Pilot air drives this piston, which pushes the spool of a valve against its return spring. Datum: the flat floor of the pilot cylinder; z toward the spool.

- Cylinder: 26 mm bore, 12 mm deep to the valve body's face. Over the last 1.6 mm it flares to 27.2 mm.
- Air enters through a 1.5 mm hole in the floor, 4 mm off the axis, and must act on the whole face from the start.
- The spool's flat end, 18.1 mm across, lies at z = 12 at rest in a 19 mm bore, and moves 6 mm.
- Lip seal: U-shaped, 2.7 mm high, for a 20 mm groove floor. It must not reach the flare.
- Up to 10 bar, or 531 N; greased; three million strokes.
- Low cost, 20,000 a year.

Acetal slides well on a moulded cylinder and can be injection moulded at low cost. The seal's groove is turned after moulding, because a mould seam across its floor would leak.

The disc is 25.7 mm across and 5.7 mm thick. After 6 mm of travel it stops 0.3 mm short of the body. Only the 16 mm boss, which brings the length to 12 mm, enters the bore. At 10 bar the boss's rim alone would bear 531 N on about 75 mm², or 7 MPa.

The groove runs from z = 1.2 to 4.2 mm. At full stroke the seal's heel is then 1.8 mm from the body, just clear of the 1.6 mm flare.

A slot across the face, 2 mm wide and 0.4 mm deep, spreads the air while the piston lies on the floor. Hollows from both sides leave a 1.8 mm floor, and three ribs brace the boss.

The part in CadQuery (millimetres):

```python
"""Piston."""

import math

import cadquery as cq

WALL, RIB, CORNER, ROOT, CORE_DRAFT = 1.8, 1.4, 0.7, 0.45, 0.7
CYLINDER_D = 26
CYLINDER_L = 12
PISTON_D, PISTON_T, PISTON_BOSS_D = CYLINDER_D - 0.3, 5.7, 16
FACE_SLOT_W, FACE_SLOT_DEPTH = 2, 0.4
LIP_GROOVE_D, LIP_GROOVE_Z, LIP_GROOVE_W, LIP_GROOVE_R = CYLINDER_D - 6, 1.2, 3, 0.4  # turned after moulding, so that no seam runs under the seal


def ring(radius, z):
    """Picks the circular edge of a radius at a height."""
    return lambda e: e.geomType() == "CIRCLE" and abs(e.radius() - radius) < 1e-3 and abs(e.Center().z - z) < 1e-3


r, groove, boss = PISTON_D / 2, LIP_GROOVE_D / 2, PISTON_BOSS_D / 2
back = LIP_GROOVE_Z + LIP_GROOVE_W
piston = (
    cq.Workplane("XZ")
    .polyline([(0, 0), (r, 0), (r, LIP_GROOVE_Z), (groove, LIP_GROOVE_Z), (groove, back), (r, back), (r, PISTON_T), (boss, PISTON_T), (boss - 0.1, CYLINDER_L), (0, CYLINDER_L)])
    .close()
    .revolve(360, (0, 0, 0), (0, 1, 0))
)
piston = piston.edges().filter(ring(boss, PISTON_T)).fillet(ROOT)
piston = piston.edges().filter(ring(groove, back)).fillet(LIP_GROOVE_R)

hollow = (
    cq.Workplane("XY")
    .circle(groove - WALL)
    .extrude(PISTON_T - WALL, taper=CORE_DRAFT)
    .faces(">Z")
    .edges()
    .fillet(ROOT)
)
piston = piston.cut(hollow)

# A slot lets the pilot air reach the whole face while the piston lies on the cylinder's floor
piston = piston.cut(
    cq.Workplane("XY").box(CYLINDER_D, FACE_SLOT_W, FACE_SLOT_DEPTH, centered=(True, True, False))
)

# One of the three cores between the ribs, the one towards -y
core_r = boss - WALL
angle = math.radians(-30) - math.asin(RIB / 2 / core_r)
x, y = core_r * math.cos(angle), core_r * math.sin(angle)
apex = (0, -RIB / 2 / math.sin(math.radians(60)))
sector = (
    cq.Sketch()
    .segment(apex, (-x, y))
    .arc((-x, y), (0, -core_r), (x, y))
    .segment((x, y), apex)
    .assemble()
    .vertices()
    .fillet(CORNER)
)
core = (
    cq.Workplane("XY")
    .placeSketch(sector)
    .extrude(CYLINDER_L - PISTON_T, taper=CORE_DRAFT)
    .faces(">Z")
    .edges()
    .fillet(ROOT)
    .mirror("XY")
    .translate((0, 0, CYLINDER_L))
)
for turn in (0, 120, 240):
    piston = piston.cut(core.rotate((0, 0, 0), (0, 0, 1), turn))

result = piston
```
